In a robot's wrist this hollow gear turns a drive through 90°, while a smaller gear runs on its own bearings inside it. Distances are along the axis from the apex, where the shafts cross.

- Mate: an equal straight bevel gear, module 3, 24 teeth, 12 mm face, 20°.
- Peak 50 N·m, 1,630 rpm, in grease.
- A ball bearing 55 × 80 × 13 carries it at 47 to 60 mm, behind a 0.5 mm shim.
- A 30 mm shaft enters from behind to 92 mm and steps up to 33.7 mm at 124. Its 8 mm key, 2 mm proud, lies at 98 to 118.
- The inner gear's taper bearings have 42 mm outer rings at 39 to 48 and 74 to 83 mm. They are thrust backward; only their fit may stop them moving forward.
- Behind these rings, parts up to 34 mm across reach to 88.5 mm.
- 300 a year.

This gear is also a bearing housing, so the bores decide its shape. From the front a 42 mm bore runs to a shoulder at 83 mm, which takes the inner gear's thrust. It is ground 0.03 mm small to grip the outer rings. A 37 mm relief to 91 mm clears the parts behind them, and a 30 mm bore with a keyway takes the shaft.

Outside, a ground 55 mm journal starts behind a 62 mm shoulder at 46.5 mm, where the shim sets the backlash. The hub goes on at 54 mm, so the bearing slides over it freely, and ends against the shaft's step at 124. An M6 set screw over the shaft holds it endways.

The thinnest wall is about 4.6 mm, between tooth root and bore at the front. At 50 N·m the teeth carry 1,570 N at their middle, so the root sees 1,570 / (12 × 2.65 × 0.37), about 130 MPa. Case-hardened 16MnCr5 takes that and resists wear. The blank is turned, and the teeth are milled gap by gap.

The model, in FreeCAD:

```python
"""J5 drive gear."""

import math
import FreeCAD as App
import Part
from FreeCAD import Vector

PRESS = 0.012  # off the seats of bearings, bushes and keys, and onto ground journals
KEY_WIDTH, KEY_DEPTH = 8, 2.3  # depth in hub (DIN 6885; the low form in tubes)
BACKLASH = 0.06  # of the module
PRESSURE = math.radians(20)

MODULE = 3
TEETH = 24
FACE = 12
SHAFT = 30


def half_tooth(module, teeth, radius):
    """Half the angle that an involute tooth takes up at this radius."""
    pitch = module * teeth / 2
    roll = math.acos(min(1, pitch * math.cos(PRESSURE) / radius))
    return (math.pi / 2 - BACKLASH) * module / 2 / pitch + math.tan(PRESSURE) - PRESSURE - math.tan(roll) + roll


def on_cone(height, inner=False):
    """(r, z) of a point so high over the pitch cone, at the outer or the inner end of the teeth."""
    pitch = MODULE * TEETH / 2
    shrink = 1 - inner * FACE / (pitch * math.sqrt(2))
    return (pitch + height / math.sqrt(2)) * shrink, (pitch - height / math.sqrt(2)) * shrink


def mitre_blank(back):
    """Profile (r, z) of the gear; back runs from behind the teeth to the bore."""
    front, heel = on_cone(-1.5 * MODULE, True), on_cone(-1.5 * MODULE)
    return [(back[-1][0], front[1]), front, on_cone(0.8 * MODULE, True), on_cone(0.8 * MODULE), heel, (back[0][0], heel[1]), *back]


def mitre_gap():
    """Corners of the gap between two teeth at their outer end; its flanks run straight to the apex."""
    virtual, side = TEETH * math.sqrt(2), []
    for height in (1.2, 0.6, 0, -0.6, -1.2):
        radius = MODULE * (virtual / 2 + height)
        angle = math.pi / virtual - half_tooth(MODULE, virtual, radius)
        r, z = on_cone(radius * math.cos(angle) - MODULE * virtual / 2)
        side.append(Vector(r, radius * math.sin(angle), z))
    return side + [Vector(p.x, -p.y, p.z) for p in side[::-1]]


def polygon(points):
    return Part.makePolygon([*points, points[0]])


SHIM = 0.5
NOSE_END = 86
J5_BEARING = 47
J5_HUB = 124
NOSE_WIDTH = 12
CUP_WIDTH = 9  # width of a taper roller bearing's outer ring
CUP_SEAT = NOSE_END - NOSE_WIDTH + CUP_WIDTH  # the shoulder that takes the J6 drive gear's thrust
TIGHT = PRESS / 2
CUP_PRESS = 0.03  # P6: only their fit keeps the J6 drive gear's cups from moving forward
BACK = [  # its hub houses the bearings of the J6 drive gear
    (31, J5_BEARING - SHIM), (27.5 + TIGHT, J5_BEARING - SHIM), (27.5 + TIGHT, 60), (27, 62), (27, J5_HUB - 0.5), (26.5, J5_HUB),
    (15, J5_HUB), (15, NOSE_END + 5), (18.5, NOSE_END + 5), (18.5, CUP_SEAT), (21 - CUP_PRESS / 2, CUP_SEAT)]

origin, axis = Vector(0, 0, 0), Vector(0, 0, 1)

# the blank's seam lies in a gap, so that every tooth has a whole tip
profile = Part.Face(polygon([Vector(r, 0, z) for r, z in mitre_blank(BACK)]))
blank = profile.revolve(origin, axis, 360).rotated(origin, axis, 180 / TEETH)

gap = Part.makeLoft([polygon([p * size for p in mitre_gap()]) for size in (0.65, 1.1)], True, True)
gear = blank.cut([gap.rotated(origin, axis, (i + 0.5) * 360 / TEETH) for i in range(TEETH)])

keyway = Part.makeBox(SHAFT / 2 + KEY_DEPTH, KEY_WIDTH, J5_HUB + 1, Vector(0, -KEY_WIDTH / 2, 0))
gear = gear.cut(keyway)

# M6 set screw
gear = gear.cut(Part.makeCylinder(3, 13, Vector(0, 27 - 13, J5_HUB - 16), Vector(0, 1, 0)))

result = gear.removeSplitter()
Part.show(result)
```
